A touch screen and six push buttons sit in a 390 × 610 mm plate in a wafer polisher's front door, and their wired backs need a removable cover against hands, mist and stray drops, though not jets, from the chamber behind. From the plate's middle, seen from the front with the door's hinges on the left, the screen's body is 288 × 214 mm, centred 91 mm up and 40 mm deep behind the plate; the button contacts, 30 × 38 mm and 46 mm deep, stand in two rows of three, 80 mm apart, 108 and 201 mm down. M4 studs stand 9 mm out of the plate's back, 177 mm to each side and 200 mm up and down, an 8 mm cable comes in through an M20 gland 110 mm to the left and 250 mm up, and 25 covers are needed a year.

At 25 a year a folded box needs no tooling, so this is 1.5 mm DC01 sheet, laser-cut, bent and painted.

The box is 328 × 590 mm and 70 mm deep. Inside, that leaves 18 mm on each side of the screen's body, and at least 22 mm behind the button contacts for their wires.

Both side walls end in lips turned 31 mm outward, which lie on foam tape on the plate and take the four studs through 5 mm holes. The studs stand 13 mm outside the walls, so a nut driver reaches them. The lips are bent first, while the blank is still flat. Top and bottom have no lips, as the plate reaches only 10 mm beyond them; those walls simply stand on the same tape.

The 20.5 mm gland hole is in the back, 42 mm above the screen's body, and on the hinge side, where the cable moves least as the door swings.

The corners are not welded. Bending leaves slits of about 2 mm there, acceptable against stray drops, but mist would drift in through them and under a bare rim. So a bead of neutral-curing silicone, laid from inside after painting, fills each corner. It is smoothed level with the rim, where it also shuts the hollow under the end of the lip's bend, and cures before the box is fitted, so that the box still comes off.

Between rim and plate lies 6 × 1.5 mm closed-cell foam tape. It is stuck to the plate in a closed ring, as the edges of the top and bottom walls are too narrow to hold it, and under the lips it runs in the 9 mm of flat between bend and stud holes. Lip and tape leave at least 6 mm of each stud for its 3.2 mm nut. Against a jet the box is still not proof.

The model, in build123d:

```python
"""Console box.

The origin is the middle of the back's outer face. x runs toward the door's hinges (to the left, seen from the front), y up,
and z away from the plate. The lips end at z = -70, on the foam tape that is stuck to the plate.
"""

from build123d import *

SKIN = 1.5
PAN_DEPTH = 24
CONSOLE_PLATE, CONSOLE_BOX, CONSOLE_STUD_X = (390, 610, 2), (328, 590, 70), 177
CONSOLE_GLAND_AT = (110, 250)
SIDES = (-1, 1)
CUT = Mode.SUBTRACT


def length(ends):
    return ends[1] - ends[0]


def about(middle, size):
    return (middle - size / 2, middle + size / 2)


def rod(d, x=0, y=0, z=0, mode=Mode.ADD):
    """A circle extruded along the one axis that is given as (from, to)."""
    start, end = (Vector(*(v[k] if isinstance(v, tuple) else v for v in (x, y, z))) for k in (0, 1))
    with BuildSketch(Plane(origin=start, z_dir=end - start)) as outline:
        Circle(d / 2)
    extrude(outline.sketch, amount=(end - start).length, mode=mode)


def rods(d, points, z, mode=Mode.ADD):
    """A pattern of circles extruded along z."""
    with BuildSketch(Plane.XY.offset(z[0])) as outline:
        with Locations(*points):
            Circle(d / 2)
    extrude(outline.sketch, amount=length(z), mode=mode)


def folded(line, thick, z, plane=Plane.XY, radius=None):
    """Sheet bent along a line, the metal on its left, extruded along the plane's normal."""
    radius = radius or thick
    points = [Vector(p) for p in line]
    normals = [Vector(0, 0, 1).cross(b - a).normalized() * thick for a, b in zip(points, points[1:])]
    inner = [p + (a + b) / (1 + a.dot(b) / thick ** 2) for p, a, b in zip(points, [Vector(), *normals], [*normals, Vector()])]
    with BuildSketch(plane.offset(z[0])) as section:
        Polygon(*points, *reversed(inner), align=None)
        for k in range(1, len(points) - 1):
            outer_corner, inner_corner = (points[k], inner[k]) if normals[k - 1].cross(normals[k]).Z > 0 else (inner[k], points[k])
            fillet(section.vertices().sort_by_distance(outer_corner)[0], radius + thick)
            fillet(section.vertices().sort_by_distance(inner_corner)[0], radius)
    extrude(section.sketch, amount=length(z), dir=plane.z_dir)


def pan(wide, high, deep=PAN_DEPTH, lip=0):
    """A sheet with its face on z = 0 and four flanges folded back; lip turns the two upright ones outward."""
    for across, along, plane, out in ((wide / 2, high, Plane.XZ, lip), (high / 2, wide, Plane.YZ, 0)):
        half = [(across + out, SKIN - deep), (across, SKIN - deep), (across, 0)] if out else [(across, -deep), (across, 0)]
        folded(half + [(-u, v) for u, v in reversed(half)], SKIN, about(0, along - 4 * SKIN), plane)


def console_studs():
    return [(side * CONSOLE_STUD_X, y) for side in SIDES for y in (-200, 200)]


deep = CONSOLE_BOX[2]
with BuildPart() as box:
    pan(*CONSOLE_BOX, lip=(CONSOLE_PLATE[0] - CONSOLE_BOX[0]) / 2)  # silicone fills its corner slits after painting
    rods(5, console_studs(), (-deep, SKIN - deep), CUT)
    rod(20.5, *CONSOLE_GLAND_AT, (-SKIN, 0), CUT)

result = box.part
```
